At the centre of a swivelling bogie, this post turns an angle encoder and carries the slip ring through which the motor cables pass. Heights are from the top of the steel yoke plate, which is 38.1 mm thick and has a 70 mm bore for the post. The slip ring's rotor has a 56 mm spigot, 30 mm long, under a collar 3 mm high, with a flat for an M8 set screw 9 mm below the collar; its floating housing is 86 mm across and 173 mm long, and the ceiling comes down to 213 mm. The encoder's pinion, module 2 with 30 teeth, runs 90 mm from the axis at 87 to 97 mm. Cables leave downward through the middle, torque is about 1 N m at 2.5 rpm, it works from 0 to 40 °C, and 72 are made a year.

Height is the tight dimension. Collar and housing take 176 mm under a 213 mm ceiling, so the slip ring stands in a cup whose floor is only 27 mm above the yoke. That leaves 10 mm on top.

The cup is 92 mm inside, 3 mm clear of the floating housing all round, in a 104 mm body. Below it, a 56 mm bore takes the spigot and lets the cables out. A radial M8 thread 18 mm up meets the rotor's flat.

A centre distance of 90 mm with a 30-tooth pinion asks for 60 teeth on the post. They are cut on its rim, which leaves 11.5 mm under their roots, so no separate gear has to be centred.

Aluminium 6061 is turned and hobbed, and carries 1 N m easily. Its foot is 0.07 mm oversize for the steel bore. Cooling by 20 °C costs 0.016 mm of that, so it stays tight.

The part in build123d (millimetres):

```python
"""Gear post. Its z is the height above the floor; the top of the yoke plate lies at z = 459.1."""

from math import acos, cos, degrees, hypot, radians, sin, tan
from build123d import *

yoke_t = 38.1
backlash = 0.2
yoke_z = 421
yoke_top = yoke_z + yoke_t
sensor_module = 2
post_teeth = 60
sensor_gear_z = (546, 556)
post_seat = 70
post_bore = 56
post_floor = 486
post_cup = 92
post_screw_z = 477
post_screw_d = 8
mouth = 0.8
LOW = (Align.CENTER, Align.CENTER, Align.MIN)


def boss(points, d, z0, z1, mode=Mode.ADD):
    with Locations(*[(u, v, min(z0, z1)) for u, v in points]):
        Cylinder(d / 2, abs(z1 - z0), align=LOW, mode=mode)


def bore(points, d, z0, z1):
    boss(points, d, z0, z1, Mode.SUBTRACT)


def lead_in(faces, d):
    """The chamfer at the mouth of a bore that goes in against the normal of its plane."""
    with Locations(*[face.location * Pos(0, 0, -mouth) for face in faces]):
        Cone(d / 2, d / 2 + mouth, mouth, align=LOW, mode=Mode.SUBTRACT)


def faces_at(points, z, way=1):
    return [Plane((u, v, z), z_dir=(0, 0, way)) for u, v in points]


def chamfered(profile):
    """The corners (diameter, z) of a turned profile; a third number chamfers that corner."""
    out = []
    for k, (d, z, *cut) in enumerate(profile):
        for other in (profile[k - 1], profile[(k + 1) % len(profile)]) if cut else ():
            f = cut[0] / hypot((other[0] - d) / 2, other[1] - z)
            out.append((d + (other[0] - d) * f, z + (other[1] - z) * f))
        if not cut:
            out.append((d, z))
    return out


def half_section(profile):
    with BuildSketch(Plane.XZ) as half:
        with BuildLine():
            Polyline([(d / 2, z) for d, z in chamfered(profile)], close=True)
        make_face()
    return half.sketch


def involute_outline(m, teeth, play):
    """A spur gear of 20 degrees, with a tooth on +x."""
    pitch = m * teeth / 2
    base, tip, root = pitch * cos(radians(20)), pitch + m, pitch - 1.25 * m
    involute = lambda r: degrees(tan(acos(min(base / r, 1))) - acos(min(base / r, 1)))
    half = lambda r: 90 / teeth - degrees(play / 2 / pitch) + involute(pitch) - involute(r)
    spot = lambda r, a: (r * cos(radians(a)), r * sin(radians(a)))
    start = max(base, root)
    radii = [start + (tip - start) * (k / 4) ** 1.5 for k in range(5)]
    foot = half(start) + degrees(0.37 * m / root) * (base - root > m / 2)  # the hob leaves a fillet under a small wheel's flanks
    edges = []
    for k in range(teeth):
        a = 360 * k / teeth
        for s in (-1, 1):
            edges.append(Edge.make_spline([Vector(spot(r, a + s * half(r))) for r in radii]))
            if foot > half(start):
                edges.append(Edge.make_three_point_arc(spot(root, a + s * foot), spot(root + 0.2 * m, a + s * (0.75 * half(base) + 0.25 * foot)), spot(base, a + s * half(base))))
            elif root < base:
                edges.append(Edge.make_line(spot(root, a + s * half(base)), spot(base, a + s * half(base))))
        edges.append(Edge.make_three_point_arc(spot(tip, a - half(tip)), spot(tip, a), spot(tip, a + half(tip))))
        edges.append(Edge.make_three_point_arc(spot(root, a + foot), spot(root, a + 180 / teeth), spot(root, a + 360 / teeth - foot)))
    return Face(Wire(edges))


def teeth(m, count, z0, z1, play=backlash):
    extrude(Pos(0, 0, z0) * involute_outline(m, count, play), z1 - z0, dir=(0, 0, 1))


O = [(0, 0)]


def lead_in_bore(d, z0, z1, c=0.8):
    revolve(half_section([(0, z0), (d + 2 * c, z0), (d, z0 + c), (d, z1 - c), (d + 2 * c, z1), (0, z1)]), Axis.Z, mode=Mode.SUBTRACT)


post_d, post_foot = 104, yoke_z + 1

with BuildPart() as post:
    teeth(sensor_module, post_teeth, *sensor_gear_z, 0.1)
    revolve(half_section([(0, post_foot), (post_seat + 0.07, post_foot, 1), (post_seat + 0.07, yoke_top), (post_d, yoke_top), (post_d, sensor_gear_z[0]), (0, sensor_gear_z[0])]), Axis.Z)
    lead_in_bore(post_bore, post_foot, post_floor, 2)
    bore(O, post_cup, post_floor, sensor_gear_z[1])
    lead_in(faces_at(O, sensor_gear_z[1]), post_cup)
    with Locations(Plane((0, 0, post_screw_z), z_dir=(1, 0, 0))):
        Cylinder(post_screw_d / 2, post_d, align=LOW, mode=Mode.SUBTRACT)

result = post.part
```
